If a router's carriage overruns, this block on its back meets a rubber buffer at either end of the beam. Work from the middle of the carriage and its back face. The carriage runs 1000 mm either way from the beam's middle, and the buffers' faces stand 1092 mm from it. Contact should come 10 to 15 mm after the end of travel.

The buffers are 40 mm in diameter, with their axis 29 mm behind the carriage's back and level with your block's middle. The beam's face is 50 mm behind. The carriage plate is 20 mm thick and has two M8 threads, 40 mm either side of the middle. Two 4 mm oil lines run straight down, 67 mm either side and 11 mm behind the plate, and must pass. Expect a 6 kN blow. 40 a year.

The buffers fix the length. With faces at 1092 mm and travel of 1000 mm, a block 160 mm long leaves 12 mm at each end, inside the range asked for.

It stands 38 mm off the carriage, 12 mm short of the beam. The buffer begins 9 mm behind the carriage, so the block covers 29 of its 40 mm. It is 30 mm high.

A solid bar of 6061-T6, milled in the vise, is enough. Two M8 screws sit in counterbores 9 mm deep. The blow acts about 23.5 mm off the plate, so it tips the block with 141 N m, or about 1.1 kN on the nearer screw. If friction slips, the screws see 6000 / (2 x 36.6) = 82 N/mm² in shear.

Two 7 mm holes run down through the block for the 4 mm oil lines.

The model, in build123d:

```python
"""X striker, lying on the face that meets the carriage.

x = 0 is the middle of the carriage and z = 0 its back face; z points to the beam, and y points down on the machine.
"""

from build123d import *

UP = (0, 0, 1)
RIGHT = (1, 0, 0)
BACK = (0, 1, 0)
SIDES = (1, -1)  # right, then left
LOW = (Align.CENTER, Align.CENTER, Align.MIN)
CLEAR = {4: 4.5, 5: 5.5, 6: 6.6, 8: 9, 10: 11}
VENT = 7
COUNTERBORE = {4: (8, 4.5), 6: (11, 7), 8: (15, 9)}
X_STRIKER, X_STRIKER_HOLES = (160, 30, 38), [(40, 0), (-40, 0)]
X_OIL_HOLE = (70, 11)
X_OIL_PAIR = 3


def frame(origin, z=UP, x=None):
    """A place whose z axis points along z, and whose x axis points along x."""
    return Location(Plane(origin, x_dir=x or (BACK if abs(z[0]) == 1 else RIGHT), z_dir=z))


def level(points, z):
    return [(x, y, z) for x, y in points]


def holes(points, d, depth=None, face=UP):
    with Locations(*[frame(p, face) for p in points]):
        Hole(d / 2, depth)


def counterbores(points, thread, face=UP, depth=None):
    with Locations(*[frame(p, face) for p in points]):
        CounterBoreHole(CLEAR[thread] / 2, COUNTERBORE[thread][0] / 2, depth or COUNTERBORE[thread][1])


with BuildPart() as striker:
    Box(*X_STRIKER, align=LOW)
    counterbores(level(X_STRIKER_HOLES, X_STRIKER[2]), 8)
    holes([(s * (X_OIL_HOLE[0] - X_OIL_PAIR), 0, X_OIL_HOLE[1]) for s in SIDES], VENT, face=BACK)  # for the two 4 mm oil lines

result = striker.part
```
